In the robot's outer elbow a motor lies inside the arm tube and drives a worm. Design the piece that joins the two and fits into the joint's housing. All lengths count along the worm from the joint's axis.

- **Housing:** a 12 mm bore opens at 30 mm into one of 27.05 mm, which ends at 72. An M2.5 set screw comes in from one side at 66.
- **Tube:** 32 mm inside, beyond the housing.
- **Motor:** 22 mm across, 7.4 mm pilot, three M2 threads on a 17 mm circle. Its face lies at 78.
- **Worm:** 7 mm across, ending at 5.5; its 4 mm journal starts at 8 and needs a 684 bearing (4 x 9 x 4). Thrust is about 75 N either way.

Two 4 mm cables must pass along the side opposite the set screw. They come from two 4.6 mm holes in the housing's step at 30 mm, whose centres lie 5.6 mm apart on a line 10.5 mm from the axis. The motor, worm and this piece are put together on the bench, then slid in. 300 a year.

Everything here is round about one axis, so I turn it from 6061 bar, which keeps the bearing's seat and the motor's bore in line.

An 11.5 mm nose reaches through the housing's small bore and holds the 684 bearing at 8 mm, against a shoulder. The shoulder takes the thrust toward the motor only. The other way a light press fit isn't sure enough, so both rings are set with high-strength retaining compound: 75 N is 0.7 MPa in the seat and 1.5 MPa on the journal, and it holds 10 or more. Behind it a 27 mm body sits in the larger bore and runs from 30 to 78 mm. A 7.5 mm bore runs through and takes the motor's pilot.

The M2 screws go in from the nose's side on the bench. Counterbores 31 mm deep leave 17 mm under their heads, so an M2 x 20 screw enters the motor by 3 mm.

A groove 2.6 mm wide and 1.6 mm deep at 66 mm takes the set screw, which holds the piece lengthwise. It lies beyond the counterbores' ends, where the wall is still thick.

A milled flat-bottomed channel, 10.8 mm wide and 5.4 mm deep, leaves the way for the cables.

The model, in build123d:

```python
"""Small motor mount."""

import math
from types import SimpleNamespace
from build123d import *

LIGHT = 0.01
LEAD = 0.4
CLEAR = {2: 2.4, 2.5: 2.9, 3: 3.4, 4: 4.5, 5: 5.5}
SMALL = SimpleNamespace(  # elbow 2
    d=58, ring=13, body_d=44, unit=26.5, top=54, end=65, crown=4, pcd=51, bolts=6, bolt=2.5, bolt_l=12, bolt_seat=5.3, first=-6,
    out_d=38, out_pcd=29, out_screw=3, pilot=18, flange=5, flex_d=35, flex_boss=23, teeth=6, plane=33, offset=10, socket=35, blend=2, tube=36, wall=2,
    seat=30, shoulder=38, spigot=72, mount=78, mount_d=27, nose=11.5, nose_at=8, motor_d=22, motor_l=60, motor_pcd=17, motor_screw=2, motor_screw_l=20,
    motor_screw_in=3, motor_screw_bore=5.4, shaft=2.5, module=0.5, worm_d=6, worm_l=11, worm_bearing="684", web=(38, 43), rear=50, wave_d=10, wave_bearing="6700", sleeve=6, sleeve_bore=4.5, cord=1, board=48.5, way_end=5)
MOUNT_GROOVE = 1.6
MOUNT_SCREW = 6
BEARINGS = {"684": (4, 9, 4), "686": (6, 13, 5), "698": (8, 19, 6), "6002": (15, 32, 9), "6700": (10, 15, 4), "6704": (20, 27, 4),
            "6706": (30, 37, 4), "6801": (12, 21, 5), "6802": (15, 24, 5), "6804": (20, 32, 7), "6806": (30, 42, 7), "7001": (12, 28, 8), "RB4510": (45, 70, 10)}
Z = Vector(0, 0, 1)
CUT = Mode.SUBTRACT


def polar(r, degrees):
    return r * math.cos(math.radians(degrees)), r * math.sin(math.radians(degrees))


def circle_of(count, pcd, z=0, first=0):
    return [(*polar(pcd / 2, first + 360 * k / count), z) for k in range(count)]


def outline(points, radius=0):
    with BuildSketch() as sketch:
        with BuildLine():
            Polyline(*points, close=True)
        make_face()
        if radius:
            fillet(sketch.vertices(), radius)
    return sketch.sketch


def panel(x0, x1, y0, y1, radius=0):
    return outline([(x0, y0), (x1, y0), (x1, y1), (x0, y1)], radius)


def pad(sketch, start, end, plane=Plane.XY, mode=Mode.ADD):
    extrude(plane.offset(start) * sketch, end - start, dir=plane.z_dir, mode=mode)


def rods(points, way, d, length, mode=Mode.ADD):
    add([Solid.make_cylinder(d / 2, length, Plane(p, z_dir=way)) for p in points], mode=mode)


def spun(points, plane=Plane.XY, mode=Mode.ADD, rounds=()):
    """Revolves (diameter, z) points about the plane's normal. A third number chamfers that corner; rounds: (point number, radius)."""
    corners, path = [Vector(p[0] / 2, 0, p[1]) for p in points], []
    for k, (p, here) in enumerate(zip(points, corners)):
        beside = corners[k - 1], corners[(k + 1) % len(corners)]
        path += [here + (other - here).normalized() * p[2] for other in beside] if len(p) > 2 else [here]
    section = Face(Wire.make_polygon(path))
    for k, radius in rounds:
        section = section.fillet_2d(radius, [v for v in section.vertices() if (Vector(v) - corners[k]).length < 1e-6])
    revolve(plane * section, Axis(plane.origin, plane.z_dir), mode=mode)


def holes(points, out, d, depth, counterbore=None, countersink=0):
    """Holes from points on a face that looks toward out; counterbore: (diameter, depth)."""
    out = Vector(out)
    rods(points, -out, d, depth, CUT)
    if counterbore:
        rods(points, -out, *counterbore, CUT)
    if countersink:
        add([Solid.make_cone(countersink / 2, d / 2, (countersink - d) / 2, Plane(p, z_dir=-out)) for p in points], mode=CUT)


def motor_screws(j, z):
    return circle_of(3, j.motor_pcd, z, 60)


j = SMALL

(_, outside, width), face = BEARINGS[j.worm_bearing], j.mount + j.motor_screw_in - j.motor_screw_l
middle, root = j.spigot - MOUNT_SCREW, j.mount_d - 2 * MOUNT_GROOVE
groove = [(j.mount_d, middle - 1.3), (root, middle - 1.3), (root, middle + 1.3), (j.mount_d, middle + 1.3)]
with BuildPart() as part:
    spun([(outside - LIGHT, j.nose_at, 0.3), (j.nose, j.nose_at, 0.3), (j.nose, j.seat), (j.mount_d, j.seat, LEAD), *groove, (j.mount_d, j.mount, LEAD), (outside - 1.5, j.mount),
          (outside - 1.5, j.nose_at + width), (outside - LIGHT, j.nose_at + width)])
    holes(motor_screws(j, j.seat), -Z, CLEAR[j.motor_screw], j.mount - j.seat, (j.motor_screw_bore, face - j.seat))
    pad(panel(j.mount_d / 2 - 5.4, j.mount_d, -5.4, 5.4), j.seat, j.mount, mode=CUT)  # cable way

result = part.part
```
